Inside a sealed hull, a control board and a compass must hang on the front cap, so that they slide out with it. Measure y aft from the cap's inner face, x from the middle to starboard and z up from the carrier's underside. The cap has M4 threads at x = ±40, z = 22. The board is 112 x 150 mm, with six holes at x = ±51 and y = 74, 144 and 214. The compass has four, at x = 16 and 44, y = 20 and 48. All sit on 8 mm standoffs with M3 studs. Allow 0.2 kg for both. The hull's mouth is 128 mm wide at the underside's level, and the rear cap begins at y = 226. It is dry inside. We need five a year.

A flat sheet with one bend gives both the shelf and its mounting face, so it is laser cut from 5052, which bends without cracking, and folded once. The inside radius is 3 mm, equal to the thickness.

The shelf is 112 mm wide, as the board is, and leaves 8 mm to the mouth on each side. At 220 mm it reaches just past the last board holes and ends 6 mm short of the rear cap. The lip is 30 mm high and has two 4.5 mm holes for the cap's screws.

Thickness is 3 mm, so that each M3 stud finds six turns of thread in the sheet and needs no nut underneath. As a cantilever it carries its own 0.22 kg and the boards' 0.2 kg: 4.1 N x 220³ / (8 x 70,000 x 252) = 0.3 mm of sag, which harms nothing.

CAD program (FreeCAD, mm):

```python
"""Tray. The lip's face on the cap lies at y = 0, and the shelf runs aft toward -y; x points to starboard, z up."""

import FreeCAD as App
import Part
from FreeCAD import Vector
import math

CLEAR = {3: 3.4, 4: 4.5, 5: 5.5, 6: 6.6, 8: 9}
Y = Vector(0, 1, 0)
Z = Vector(0, 0, 1)


def facing(at, normal):
    """The place of a hole, screw or turned piece: its z axis points along normal."""
    return App.Placement(at, App.Rotation(Z, normal))


TRAY_T = 3
TRAY_W = 112
TRAY_L = 220
TRAY_LIP = 30
TRAY_SCREWS = [(s * 40, 22) for s in (1, -1)]
BOARD_W = 112
BOARD_AT = -144
BOARD_HOLES = [(s * (BOARD_W / 2 - 5), y) for s in (1, -1) for y in (-70, 0, 70)]
COMPASS_AT = (30, -34)
COMPASS_HOLES = [(s * 14, t * 14) for s in (1, -1) for t in (1, -1)]
TRAY_TAPS = [Vector(x, BOARD_AT + y, TRAY_T) for x, y in BOARD_HOLES] + [Vector(COMPASS_AT[0] + x, COMPASS_AT[1] + y, TRAY_T) for x, y in COMPASS_HOLES]


def bar(d, length, start=0.0):
    return Part.makeCylinder(d / 2, length, Vector(0, 0, start))


def bored(d, depth):
    return bar(d, depth + 1, -depth)


def bent_angle(long, short, t):
    """The section of a strip bent square on a radius of its thickness; the outer corner lies at the origin."""
    def bend(r):
        k = r * math.sqrt(0.5)
        return Vector(0, -2 * t + k, 2 * t - k)

    lip = Part.makePolygon([
        Vector(0, 0, 2 * t),
        Vector(0, 0, short),
        Vector(0, -t, short),
        Vector(0, -t, 2 * t),
    ])
    inner = Part.Arc(Vector(0, -t, 2 * t), bend(t), Vector(0, -2 * t, t)).toShape()
    shelf = Part.makePolygon([
        Vector(0, -2 * t, t),
        Vector(0, -long, t),
        Vector(0, -long, 0),
        Vector(0, -2 * t, 0),
    ])
    outer = Part.Arc(Vector(0, -2 * t, 0), bend(2 * t), Vector(0, 0, 2 * t)).toShape()
    return Part.Face(Part.Wire(lip.Edges + [inner] + shelf.Edges + [outer]))


section = bent_angle(TRAY_L, TRAY_LIP, TRAY_T)
tray = section.translated(Vector(-TRAY_W / 2, 0, 0)).extrude(Vector(TRAY_W, 0, 0))

holes = [bored(CLEAR[4], TRAY_T).transformed(facing(Vector(x, 0, h), Y).toMatrix()) for x, h in TRAY_SCREWS]
holes += [bored(3, TRAY_T).translated(at) for at in TRAY_TAPS]
tray = tray.cut(holes)

result = tray
Part.show(result)
```
